Two closing springs of a circuit breaker push against this cross bar, which rocks as their cranks turn. Sizes are from the bar's middle.

- Bearings: 20 mm holes in two steel plates 4.76 mm thick, centred 58.4 mm to either side.
- Springs: their axes lie 100 mm to either side, square to the bar. Each presses with up to 1020 N.
- Each spring has a guide rod of 11.9 mm that slides 40 mm through the bar.
- The springs' seats are cups 34 mm across. Their undersides must lie 7 mm above the bar's axis.
- The bar rocks through 17.6° at each operation and is greased.
- Side walls stand 151 mm from the middle.
- 1,000 a year.

The springs sit outside the bearings, so the bar is bent by 1020 N x 41.6 mm = 42 N m. At 20 mm diameter that is about 55 MPa, which C45 takes as delivered. A smaller bar would have little left beside the rods' 12 mm holes.

I start from round bar, face it to 232 mm and grind it centreless, because it turns straight in the plates' holes. Then both spring seats are milled and the rod holes reamed in one set-up, so that the two springs stay parallel. Each seat is a flat 7 mm above the axis that runs out at the bar's end. It starts 18 mm inside the spring's axis, just enough for the cup.

The bar needs no collars, since the guide rods keep it from sliding out. It is zinc-plated, with the bearing surfaces masked.

The model, in FreeCAD:

```python
"""Anchor bar."""

import FreeCAD as App
import Part
from FreeCAD import Vector

RUN = 0.06
SIDES = (-1, 1)
ANCHOR_SEAT = (36, 7)
CLOSING_X = 100

end = CLOSING_X + 16
bar = Part.makeCylinder((20 - RUN) / 2, 2 * end, Vector(-end, 0, 0), Vector(1, 0, 0))
bar = bar.makeChamfer(0.5, [e for e in bar.Edges if isinstance(e.Curve, Part.Circle)])

cuts = []
for s in SIDES:
    seat_corner = Vector(s * CLOSING_X - ANCHOR_SEAT[0] / 2, -20, ANCHOR_SEAT[1])
    cuts.append(Part.makeBox(ANCHOR_SEAT[0], 40, 10, seat_corner))
    cuts.append(Part.makeCylinder(12 / 2, 40, Vector(s * CLOSING_X, 0, -20)))

result = bar.cut(cuts).removeSplitter()
Part.show(result)
```
